This piece is the lower front of a delivery robot's welded body, the face that meets chair legs first. It must look seamless in white.

From the robot's centre on the floor (x sideways, y rearward, z up, mm):
- The side panels' outer faces are at x ±180, 1.2 thick, and their front edges stand at y −200. Side members lie behind both seams.
- The front face is at y −240.
- A floor plate closes the top, its upper side at z 195. Its edges are at x ±178.8 and y −238.8, with corners of 18.8 radius.
- The lower edge is at z 97, level with the chassis.
- A depth camera 76 wide and 24 high looks out at x 0, z 125. A dark pane, 92 × 42, is bonded behind its opening.

It carries no weight. We build 300 robots a year.

The neighbours ask for a shallow U with round corners. I cut it flat from 1.2 mm DC01, the thickness of the side panels, so that the butt seams can be welded and ground flush.

The corners have an outside radius of 20 mm, which puts the inside on the floor plate's 18.8. They are bent in steps under a straight punch, so no radius tool is needed. The legs are 40 mm deep: 20 of corner and 20 of flat, enough to line up with the side panel for welding. A U as deep as the whole side would strike the press brake.

The piece is 98 mm high, from z 97 to 195. The camera's opening is 80 × 30 mm, 2 mm wider than the camera on each side and 3 mm higher above and below. It leaves the pane a bonding margin of 6 mm all round. White powder goes on after welding.

The model, in CadQuery:

```python
"""Shell. The lower front, round both corners."""

import cadquery as cq

SKIN = 1.2
WIDTH = 360
LENGTH = 480
SIDE, END = WIDTH / 2, LENGTH / 2
SKIRT_Z = 97
SLOT_Z = 195
FRONT_R = 20
SHELL_SEAM = -200  # butt welded over the side members and ground flush, as one deep U would strike the press brake
FRONT_WINDOW, FRONT_WINDOW_Z = (80, 30), 125


shell = (
    cq.Workplane("XY")
    .workplane(offset=SKIRT_Z)
    .moveTo(-SIDE, SHELL_SEAM)
    .lineTo(-SIDE, -END + FRONT_R)
    .tangentArcPoint((-SIDE + FRONT_R, -END), relative=False)
    .lineTo(SIDE - FRONT_R, -END)
    .tangentArcPoint((SIDE, -END + FRONT_R), relative=False)
    .lineTo(SIDE, SHELL_SEAM)
    .lineTo(SIDE - SKIN, SHELL_SEAM)
    .lineTo(SIDE - SKIN, -END + FRONT_R)
    .tangentArcPoint((SIDE - FRONT_R, -END + SKIN), relative=False)
    .lineTo(-SIDE + FRONT_R, -END + SKIN)
    .tangentArcPoint((-SIDE + SKIN, -END + FRONT_R), relative=False)
    .lineTo(-SIDE + SKIN, SHELL_SEAM)
    .close()
    .extrude(SLOT_Z - SKIRT_Z)
)
window = cq.Workplane("XY", origin=(0, -END, FRONT_WINDOW_Z)).box(FRONT_WINDOW[0], 4 * SKIN, FRONT_WINDOW[1])

result = shell.cut(window)
```
